A thin plastic side door on a sweeper is bonded to four small supports, which are screwed to its two hinge arms. This one sits on the upper arm, near the hinge.

Measured in mm from the screw's axis at the arm's top face:
- Arm: 8 mm steel, 38 wide at this point, with an M5 thread.
- Door's inner face: 35 outward and almost upright, leaning inward by about 2° toward the top.
- Adhesive: a bed 36 × 36, pressed to 1.3 thick, centred 26 above the arm.
- Load: a 100 N pull on the door at this point, square to its face.
- The screw is driven from above before the door goes on.
- Rain and washing; 400 a year, left and right.

The bracket turns a level seat into an upright one, so it is an angle: one strip of 3 mm S235, laser-cut and bent once, with an inside radius of 3 mm.

The upright leg follows the door's lean of about 2° and stands 1.3 mm clear of it, so the adhesive has an even bed. It is 40 mm wide and reaches 48 mm above the arm, a little beyond the bed on every side.

The level leg runs from the fold to 16 mm past the screw, which has a 5.5 mm clearance hole. That half millimetre lets the bracket settle before it is tightened. A pull of 100 N, 26 mm up, bends the fold with 2.6 N m: 2,600 / (40 × 3² / 6) = 43 MPa. The shape is symmetrical, so the same piece fits both doors. It is tumbled and zinc-plated.

CAD program (CadQuery, mm):

```python
"""Upper door bracket."""

import math
import cadquery as cq

WAIST_Y, BELT = 560, 420
UPPER_ROWS = [(BELT, 532, -368, 1562, 3.2, 6.2), (520, 520, -360, 1566, 3.2, 5.3), (640, 513, -343, 1570, 3.1, 4.3),
              (800, 510, -297, 1568, 3, 3.2), (950, 502, -226, 1560, 2.9, 2.6), (1060, 484, -155, 1535, 2.8, 2.3),
              (1150, 458, -81, 1485, 2.8, 2.3), (1260, 390, 40, 1300, 2.8, 2.8)]
TAIL_FULLNESS = (7, 13)
BELT_LINE = [(-380, 356), (-300, 378), (-200, 400), (0, 424), (500, 463), (1000, 508), (1600, 560)]
SKIN = 4
BOND = 1.3
POST_X, POST_Y = 345, (300, 1160)
HINGE_REACH = 139
HINGE_Z = (444, 790)
HINGE_T = 8
HINGE_SCREWS = [(-13, -170), (-13, -700)]  # two brackets on each arm carry a door
BRACKET_T, BRACKET_W, BRACKET_FOOT = 3, 40, 44


def between(rows, t):
    """The values of a table of rows at t, on a smooth curve through them."""
    k = min(max(sum(r[0] <= t for r in rows) - 1, 0), len(rows) - 2)
    a, b, before, after = rows[k], rows[k + 1], rows[max(k - 1, 0)], rows[min(k + 2, len(rows) - 1)]
    h = b[0] - a[0]
    s = (t - a[0]) / h
    return [(1 + 2 * s) * (1 - s) ** 2 * a[i] + s * (1 - s) ** 2 * h * (b[i] - before[i]) / (b[0] - before[0])
            + s * s * (3 - 2 * s) * b[i] + s * s * (s - 1) * h * (after[i] - a[i]) / (after[0] - a[0]) for i in range(1, len(a))]


def ease(t):
    t = min(max(t, 0), 1)
    return t * t * (3 - 2 * t)


def hull(bearing, level):
    """The body's surface above the belt, at a bearing from straight ahead. Levels near the belt follow its rising crease."""
    wide, nose, tail, across, along = between(UPPER_ROWS, level)
    s, c = math.sin(math.radians(bearing)), math.cos(math.radians(bearing))
    deep, (p, q) = (WAIST_Y - nose, (across, along)) if c > 0 else (tail - WAIST_Y, TAIL_FULLNESS)
    r = 1 / max(abs(s) / wide, abs(c) / deep)
    for _ in range(7):
        a, b = (r * abs(s) / wide) ** p, (r * abs(c) / deep) ** q
        r *= 1 - (a + b - 1) / (p * a + q * b)
    y = WAIST_Y - r * c
    share = 1 - ease((level - BELT) / 530)
    return cq.Vector(r * s, y, level + (between(BELT_LINE, y)[0] - BELT) * share)


def point_on(u, v, depth=0):
    """A point of the hull, sunk by depth, and the outward normal there."""
    normal = (hull(u + 0.1, v) - hull(u - 0.1, v)).cross(hull(u, v + 5) - hull(u, v - 5)).normalized()
    return hull(u, v) - normal * depth, normal


CLEARANCE = {3: 3.4, 4: 4.5, 5: 5.5, 6: 6.6, 8: 9, 10: 11, 12: 13.5}
HINGE_X = POST_X + HINGE_REACH
ARM_TOP = [z + 1 + HINGE_T for z in HINGE_Z]
DOOR_SEAT = (HINGE_X + HINGE_SCREWS[0][0], POST_Y[1] + HINGE_SCREWS[0][1])


def seat_of(screw):
    """The point and normal of a bracket's foot in its own frame: the foot lies against the panel's inner face."""
    v = screw.z + 26
    for _ in range(3):
        u = min([i / 2 for i in range(361)], key=lambda b: math.dist(hull(b, v).toTuple()[:2], screw.toTuple()[:2]))
        point, normal = point_on(u, v, SKIN)
        v += screw.z + 26 * math.hypot(normal.x, normal.y) - point.z
    du = 0.1 * BRACKET_W / 2 / (hull(u + 0.1, v) - hull(u, v)).Length
    dv = 22 / (hull(u, v + 1) - hull(u, v)).Length
    point, normal = point_on(u, v, SKIN)
    bulge = max((point - point_on(u + i * du, v + j * dv, SKIN)[0]).dot(normal) for i in (-1, 0, 1) for j in (-1, 0, 1))
    foot = point - normal * (bulge + BOND) - screw
    level = math.hypot(normal.x, normal.y)
    return ((foot.x * normal.x + foot.y * normal.y) / level, foot.z), (level, normal.z)


(x, z), (nx, nz) = seat_of(cq.Vector(*DOOR_SEAT, ARM_TOP[1]))
half = BRACKET_FOOT / 2

# the bent sheet's section: its outer corner, inner corner and the tip of the foot
corner = x + nz * z / nx
inner = corner - BRACKET_T * nx / (1 - nz)
tip = (x - nz * half, z + nx * half)

result = (
    cq.Workplane("XZ")
    .polyline([
        (-16, 0),
        (corner, 0),
        tip,
        (tip[0] - BRACKET_T * nx, tip[1] - BRACKET_T * nz),
        (inner, BRACKET_T),
        (-16, BRACKET_T),
    ])
    .close()
    .extrude(BRACKET_W / 2, both=True)
    .edges(cq.selectors.NearestToPointSelector((corner, 0, 0)))
    .fillet(3 + BRACKET_T)
    .edges(cq.selectors.NearestToPointSelector((inner, 0, BRACKET_T)))
    .fillet(3)
    .cut(cq.Workplane("XY").circle(CLEARANCE[5] / 2).extrude(BRACKET_T))
)
```
